- Urges a hand lever toward shut on the arm lock of a drone.
- It sits round the lever's 6 mm pivot pin, between lever walls 52 mm apart.
- One end rests on a fixed face 8 mm from the pin's axis, the other on the lever's inner face 10 mm from the axis on the opposite side. With the lever shut the two faces are parallel. Both can be reached on the side of the pin away from the handle.
- The lever opens by 53°, which must wind the spring tighter. The effort should hardly rise over that swing.
- Rain, dust and spray chemicals.
- 120,000 a year.

A torsion spring round the pin needs no room of its own. For an effort that hardly rises, it should have many turns, and the 52 mm between the walls allows about 20.

The wire is 1.6 mm and the coil's mean diameter 8.6 mm with the lever shut. The rate is 190,000 x 1.6⁴ / (64 x 8.6 x 20.3) = 111 N mm per radian, so 53° adds only 0.1 N m, and about 255 MPa in the wire.

With the lever shut, the bore is 7.0 mm. Opening the lever tightens the coil by less than 0.1 mm, so it stays free of the 6 mm pin. A pitch of 2.2 mm leaves 0.6 mm between turns, so grit does not lock them together. The coil is about 46 mm long.

With the lever shut, two straight 10 mm legs leave the coil at the angles that lay their tips on the two faces. Made to that shape, the spring would not press on the shut lever at all, and the effort would climb from nil. So its free shape is 150° less wound: 19.9 turns at a mean diameter of 8.8 mm, which close to 20.3 turns at 8.6 mm when the spring is wound up by those 150° on fitting. It then gives 0.29 N m with the lever shut and 0.39 N m with it open, a rise of about a third. The wire bears about 980 MPa at most, against a strength of roughly 1,700 MPa. The spring is wound from stainless 301 wire, which needs no coating against spray.

CAD program (build123d, mm):

```python
"""Lock spring, drawn free, as it is made: z along the pin, the handle toward +x."""

import math
from build123d import *

SPRING_WIRE, SPRING_R, SPRING_PITCH, SPRING_TURNS, SPRING_LEG = 1.6, 4.3, 2.2, 20, 10  # with the lever shut
SPRING_UNWIND = 150  # degrees from there to the free shape; they press the lever shut


def spring_legs():
    """Angles about the pin at which the two legs leave the coil with the lever shut: the first ends on the fixed face, at +y, the last on the lever's inner face, at -y."""
    reach, lag = math.hypot(SPRING_R, SPRING_LEG), math.degrees(math.atan2(SPRING_LEG, SPRING_R))
    tip = lambda gap: math.degrees(math.asin((gap - SPRING_WIRE / 2 * 0.85) / reach))
    return 180 - tip(8) - lag, 180 + tip(10) + lag


def spring_path(unwind=0):
    """So many degrees less wound than with the lever shut; the wire keeps its length and the coil its height."""
    first, last = spring_legs()
    shut = SPRING_TURNS + 1 - (last - first) / 360
    turns = shut - unwind / 360
    wider = shut / turns
    coil = Rot(0, 0, first) * Edge.make_helix(SPRING_PITCH * wider, SPRING_PITCH * shut, SPRING_R * wider, lefthand=True)
    leg = lambda end: Vector((coil % end).X, (coil % end).Y).normalized() * SPRING_LEG
    return coil @ 0 - leg(0), coil, coil @ 1 + leg(1), turns


start, coil, end, _ = spring_path(SPRING_UNWIND)
with BuildPart() as spring:
    with BuildSketch(Plane(start, z_dir=coil % 0)):
        Circle(SPRING_WIRE / 2)
    sweep(path=Wire([Edge.make_line(start, coil @ 0), coil, Edge.make_line(coil @ 1, end)]))

result = spring.part
```
